An air cylinder on a furnace shutter hangs from a steel rocker, which turns on one pin in an aluminium plate. This part is the bearing between pin and plate.

The plate is 10 mm thick. It has a 12 mm hole and, from the top, a recess 15 mm across and 4 mm deep. The pin is 7.96 mm thick. Its head, 14 mm across and 2.5 mm high, may not stand above the plate. The pin's shoulder lies 9.3 mm below the head and clamps the rocker, whose top face is then 1.8 mm below the plate.

The cylinder loads the pin with up to 121 N sideways and about 43 N up or down. The rocker turns 2.1° to either side at each stroke. It must neither rattle nor rub on the plate. There is no grease point here, and the clean room allows no metal dust. 120 a year are needed.

With no grease point and no metal dust allowed, the pin should run on plastic. PEEK carries the load easily: 121 N / (8 x 9.1 mm) = 1.7 MPa. The bush is turned from rod.

One flanged bush takes the load in every direction. The flange, 14 mm across and 1.5 mm thick, lies in the recess under the pin's head. With a head 2.5 mm high they would make 4 mm, and the head would end flush with the plate while the rocker hangs on it.

The bush is 9.1 mm long in all. Its lower end therefore stands 1.6 mm out of the plate and meets the rocker before the plate can. Between head and rocker 0.2 mm of end play remains. When the cylinder pushes the rocker up, the pin rises by this play, and a head 2.5 mm high would stand 0.2 mm above the plate, which is not allowed. The pin's designer is therefore asked for a head 2.2 mm high, with the 0.3 mm taken off its top, so that the shoulder stays 9.3 mm below the head. This head lies 0.3 mm below the plate while the rocker hangs on it, and still 0.1 mm below when the rocker is pushed up. The bush is drawn for it.

The body is 12.05 mm across, a press fit in the 12 mm hole, with a small lead-in at its foot. Pressing closes the bore by about 0.055 mm. It is therefore turned to 8.1 mm, which leaves about 0.085 mm of play on the pin.

The part in build123d (millimetres):

```python
"""Rocker bush. The top of its flange is z = 0."""

from build123d import *

PRESS = 0.05
BUSH_EASE = 0.1  # on the bore of a plastic bush, which closes by 0.055 as it is pressed in: 0.085 of play is left
LIFT_Z = 150
LIFT_T = 10
LIFT_TOP = LIFT_Z + LIFT_T
ROCKER_T = 6
SLIDE_PLAY = 0.2
SLIDE_WASHER_T = 1.6
ROCKER_Z = LIFT_Z - SLIDE_PLAY - SLIDE_WASHER_T - ROCKER_T
ROCKER_PIN_D, ROCKER_HEAD_D, ROCKER_HEAD_H, ROCKER_BUSH_D, ROCKER_FLANGE_T = 8, 14, 2.2, 12, 1.5
ROCKER_HEAD_SINK = 0.3  # from the plate's top down to the hanging pin's head, which the end play lets rise by 0.2
ROCKER_PIN_L = LIFT_TOP - ROCKER_HEAD_SINK - ROCKER_HEAD_H - ROCKER_Z - ROCKER_T


def turned(*points, rounded=None):
    """Revolves a half section of (radius, z) about z. rounded: {radius: its corners}."""
    with BuildSketch(Plane.XZ) as half:
        Polygon(*points, align=None)
        for radius, places in (rounded or {}).items():
            fillet(corners(half, *places), radius)
    revolve(half.sketch.faces(), Axis.Z)


def corners(sketch, *points):
    """The sketch's corners nearest to the points."""
    return [sketch.vertices().sort_by_distance((*p, 0))[0] for p in points]


r, bore, flange = (ROCKER_BUSH_D + PRESS) / 2, (ROCKER_PIN_D + BUSH_EASE) / 2, ROCKER_HEAD_D / 2
foot = 0.2 - ROCKER_PIN_L
with BuildPart() as bush:
    turned((bore, foot), (r - 0.3, foot), (r, foot + 0.6), (r, -ROCKER_FLANGE_T), (flange, -ROCKER_FLANGE_T), (flange, 0), (bore, 0))

result = bush.part
```
